Sixteen joints in a toy's leg linkage need a pivot that is put in from one side and never comes out.

Distances run from the clear polycarbonate boss that holds the pivot:
- The boss has a blind bore, 2.185 mm by 3.5 mm deep with a 0.15 mm lead-in at 45°, and is 5.4 to 5.9 mm across.
- The moving eyes have 3.08 mm bores. With their gaps they fill 5.4 mm in front of the boss at some joints. At the others one eye of 5.3 mm must keep 0.1 mm of end play.
- Beyond the eyes, joints of the first kind have a recess for the pivot's end, 4.4 mm across and 0.6 mm deep.

The end play must not depend on the force of the press. When a child presses on the toy, the pivot is bent with up to 150 N mm at the boss's face. The eyes swing up to 65°, three times a second, lightly greased, in room air. 3.2 million a year.

At 3.2 million a year the pin should be formed, not cut. It is cold headed from 3 mm wire of C10C steel: the die extrudes the tail while the head is upset. Nickel plating keeps it from rusting.

The journal is 3 mm by 5.4 mm. It ends in a shoulder down to a 2.2 mm tail, and the shoulder stops on the boss. So the journal's length sets the end play, as long as the shoulder isn't driven into the boss. Around the lead-in it bears on a ring from 2.485 to 3 mm, 2.2 mm², and at polycarbonate's yield of about 60 MPa that carries 130 N. The press must stop below that once the shoulder is down.

The tail is 3.3 mm long, 0.2 mm short of the bore's floor, so it cannot bottom first. It is only 0.015 mm over the bore, lest the polycarbonate craze, and is then knurled to bite. The head, 4.2 x 0.6 mm, lies flush where there is a recess.

The tail is the weakest section: 150 N mm over 1.05 mm³ gives 143 MPa, which this steel carries.

The part in FreeCAD (millimetres):

```python
"""Pivot pin."""

import FreeCAD as App
import Part
from FreeCAD import Vector

PIN_D = 3
PIN_JOURNAL = 5.4
PIN_TAIL_D = 2.2
PIN_TAIL = 3.3
PIN_HEAD_D = 4.2
PIN_HEAD_H = 0.6
PIN_L = PIN_JOURNAL + PIN_TAIL
PIN_PROFILE = [(0, -PIN_HEAD_H), (PIN_HEAD_D / 2 - 0.2, -PIN_HEAD_H), (PIN_HEAD_D / 2, 0.2 - PIN_HEAD_H), (PIN_HEAD_D / 2, 0), (PIN_D / 2, 0),
               (PIN_D / 2, PIN_JOURNAL), (PIN_TAIL_D / 2, PIN_JOURNAL), (PIN_TAIL_D / 2, PIN_L - 0.2), (PIN_TAIL_D / 2 - 0.15, PIN_L), (0, PIN_L)]


def turned(profile):
    """A profile of (radius, height), revolved about the Z axis."""
    points = [Vector(r, 0, z) for r, z in profile]
    section = Part.Face(Part.makePolygon(points + points[:1]))
    return section.revolve(Vector(0, 0, 0), Vector(0, 0, 1), 360)


def make_pivot_pin():
    """Its tail is pressed into a blind boss, up to the shoulder; the tail's knurl, 2.8 mm long, is not drawn.

    Z runs from the head's underside toward the tail, so the boss's face lies at z = PIN_JOURNAL.
    """
    return turned(PIN_PROFILE)


result = make_pivot_pin()
Part.show(result)
```
